Three of these link the two crossbeams of a fighting robot's clamp arm, side by side. All three are to be alike.

Take the centre of the joint on the rear beam's front face as datum. That beam is 25.4 mm square steel tube, and its face is upright, with a 3 mm hole at the centre of each joint to let the air out of whatever is welded shut there. Both beams have outside corners of 2 mm radius. The front beam is 25.4 mm high; its rear face is centred 306.9 mm ahead and 45.9 mm lower, and square to a line that falls 20° toward the front. A flywheel hub turns over the last 33 mm of the middle one, 18.7 mm above that line.

With an opponent's weight on one tip of the arm, an outer member sees about 140 N m of bending at its rear end; treat that as an estimate. Sideways hits come too, and are shared with braces. Make it as light as that allows. Three a year.

The two faces differ by 20°, so one bend joins them: 181 mm level from the rear beam, then 134 mm along the slope, measured to the corner. Both ends then meet their beam squarely and need only a straight saw cut before welding.

It is round S355 tube, 19.05 mm outside with a 3 mm wall. Its section modulus is 529 mm³, so 140 N m gives 265 MPa, three quarters of yield. With a 2 mm wall it would be about 340 MPa, with almost nothing left for an uneven share.

The diameter fits on both 25.4 mm beams with 3.2 mm to spare above and below. Only 1.2 mm of that is flat, so the weld there runs out onto the beam's rounded corner. Under the flywheel's hub it leaves 9 mm. The bend's radius is 60 mm on the centre line, about three diameters.

The part in build123d (millimetres):

```python
"""Jaw tube."""

import math
from build123d import *

BEAM = 25.4
RAIL_W = 50.8
RAIL_H = 25.4
TUBE = 19.05
TUBE_WALL = 3


def sin(degrees):
    return math.sin(math.radians(degrees))


def cos(degrees):
    return math.cos(math.radians(degrees))


def tan(degrees):
    return math.tan(math.radians(degrees))


HINGE_Y = -285
KNEE_Z = 158
BEAM_FRONT = HINGE_Y - BEAM / 2
DISC_Y, DISC_Z, TILT = -652, 168, 20
NOSE_TOP = -56
NOSE_LEVEL = NOSE_TOP - RAIL_H / 2
JAW_TUBE_R = 60
JAW_TUBE_KINK = (KNEE_Z - DISC_Z - NOSE_LEVEL * cos(TILT)) / sin(TILT)  # behind the spindle, where the tubes dip under the flywheel
JAW_TUBE_RUN = DISC_Y + JAW_TUBE_KINK * cos(TILT) - NOSE_LEVEL * sin(TILT) - BEAM_FRONT
JAW_TUBE_DIP = JAW_TUBE_KINK - RAIL_W / 2
JAW_TUBE_PATH = [(0, 0, 0), (0, JAW_TUBE_RUN, 0), (0, JAW_TUBE_RUN - JAW_TUBE_DIP * cos(TILT), -JAW_TUBE_DIP * sin(TILT))]


def ring_section(plane, outer, inner=0):
    with BuildSketch(plane) as section:
        Circle(outer / 2)
        if inner:
            Circle(inner / 2, mode=Mode.SUBTRACT)
    return section.sketch


def bent_path(corners, radii):
    """The centre line of bent tube, rod or cord: straights between corners, each corner rounded."""
    points = [Vector(*corner) for corner in corners]
    edges, start = [], points[0]
    for before, corner, after, radius in zip(points, points[1:], points[2:], radii):
        into, out = (corner - before).normalized(), (after - corner).normalized()
        reach = radius * tan(into.get_angle(out) / 2)
        edges += [Edge.make_line(start, corner - into * reach), Edge.make_tangent_arc(corner - into * reach, into, corner + out * reach)]
        start = corner + out * reach
    return Wire([*edges, Edge.make_line(start, points[-1])])


def path_start(corners):
    return Plane(origin=corners[0], z_dir=Vector(*corners[1]) - Vector(*corners[0]))


with BuildPart() as tube:
    sweep(ring_section(path_start(JAW_TUBE_PATH), TUBE, TUBE - 2 * TUBE_WALL), bent_path(JAW_TUBE_PATH, [JAW_TUBE_R]))

result = tube.part
```
